- Takes power for a generator from a mower engine's vertical crankshaft, above the blade.
- Crankshaft: 22.2 mm diameter, 3/16 inch square key, 3,100 rpm.
- Datum: the shaft's shoulder, which the pulley bears against from below.
- The belt's middle runs 9 mm below the shoulder. The blade's boss begins 30 mm below it and clamps the pulley upward.
- Belt: narrow V-belt XPZ 637, 9.7 × 8 mm.
- Generator: 1,500 W, runs at about 4,400 rpm; its pulley has a pitch diameter of 56 mm, 211 mm away, adjustable by 10 mm either way.
- A guard's walls stand 54 mm from the axis.
- Cuttings, damp, engine vibration.
- 400 needed each year.

The generator's speed sets the size. A pitch diameter of 80 mm gives 3,100 × 80 / 56 = 4,430 rpm, and the 637 mm belt then fits at 211 mm between the axes. The belt runs at 13 m/s, so 1,500 W is a pull of only 115 N before losses.

The outside is 84 mm across, 12 mm clear of the guard. The groove is 11 mm deep with 34 degrees between its flanks, and its middle is 9 mm below the top face. The rim is 17 mm high; below it a 38 mm hub runs on to 30 mm, so the pulley also serves as the spacer between shoulder and boss.

That clamp and the keyed drive ask for steel, so I use C45. At 400 a year it is turned from bar in two set-ups. The bore is 22.24 mm, for a sliding fit. The keyway is broached right through, and the part is zinc plated.

CAD program (FreeCAD, mm):

```python
"""Engine pulley."""

import math
import FreeCAD as App
import Part
from FreeCAD import Vector

HUB_PLAY = 0.04
CRANK_D = 22.2
PULLEY_TOP = 6
PULLEY_L = 30
BELT_DROP = 15
PULLEY_HUB = 38
V_BELT_W = 9.7  # width across the top
V_BELT_PITCH_H = 2  # pitch line below the top
V_BELT_ANGLE = 34  # angle between the flanks, as it lies in these pulleys
V_BELT_D1 = 80  # pitch diameter of pulley 1
CRANK_KEY = (4.76, 4.76, 25.4, 2.65, 2.25)  # 3/16 inch square, SAE J609


def turned(profile):
    """A round piece from its half section (r, z)."""
    points = [Vector(r, 0, z) for r, z in profile]
    face = Part.Face(Part.makePolygon(points + points[:1]))
    return face.revolve(Vector(0, 0, 0), Vector(0, 0, 1), 360)


def hub_bore(d, low, high):
    """The section of a hub's bore for a shaft of d, with a lead-in at both ends."""
    r = (d + HUB_PLAY) / 2
    return [(r + 0.5, high), (r, high - 0.5), (r, low + 0.5), (r + 0.5, low)]


def keyway(d, key, length):
    """It lies toward +x."""
    return Part.makeBox(d / 2 + key[4], key[0], length, Vector(0, -key[0] / 2, -length))


GROOVE_DEPTH, PULLEY_RIM = 11, 16  # groove SPZ, ISO 4183


def pulley_profile(pitch_d):
    """From the top face at z = 0 down: the rim with its groove, then the hub."""
    r, middle = pitch_d / 2 + V_BELT_PITCH_H, PULLEY_TOP - BELT_DROP
    foot = V_BELT_W / 2 - GROOVE_DEPTH * math.tan(math.radians(V_BELT_ANGLE / 2))
    low = middle - PULLEY_RIM / 2
    return [(r - 0.5, 0), (r, -0.5), (r, middle + V_BELT_W / 2), (r - GROOVE_DEPTH, middle + foot), (r - GROOVE_DEPTH, middle - foot), (r, middle - V_BELT_W / 2),
            (r, low + 0.5), (r - 0.5, low), (PULLEY_HUB / 2, low), (PULLEY_HUB / 2, 0.5 - PULLEY_L), (PULLEY_HUB / 2 - 0.5, -PULLEY_L)]


pitch_d = V_BELT_D1
bore = CRANK_D
key = CRANK_KEY

part = turned(pulley_profile(pitch_d) + hub_bore(bore, -PULLEY_L, 0)[::-1])

# the corner between the rim and the hub
rim_low = PULLEY_TOP - BELT_DROP - PULLEY_RIM / 2
corner = [e for e in part.Edges if isinstance(e.Curve, Part.Circle)
          and abs(e.Curve.Radius - PULLEY_HUB / 2) < 1e-4 and abs(e.Curve.Center.z - rim_low) < 1e-4]
part = part.makeFillet(2, corner)

part = part.cut(keyway(bore, key, PULLEY_L))

result = part
Part.show(result)
```
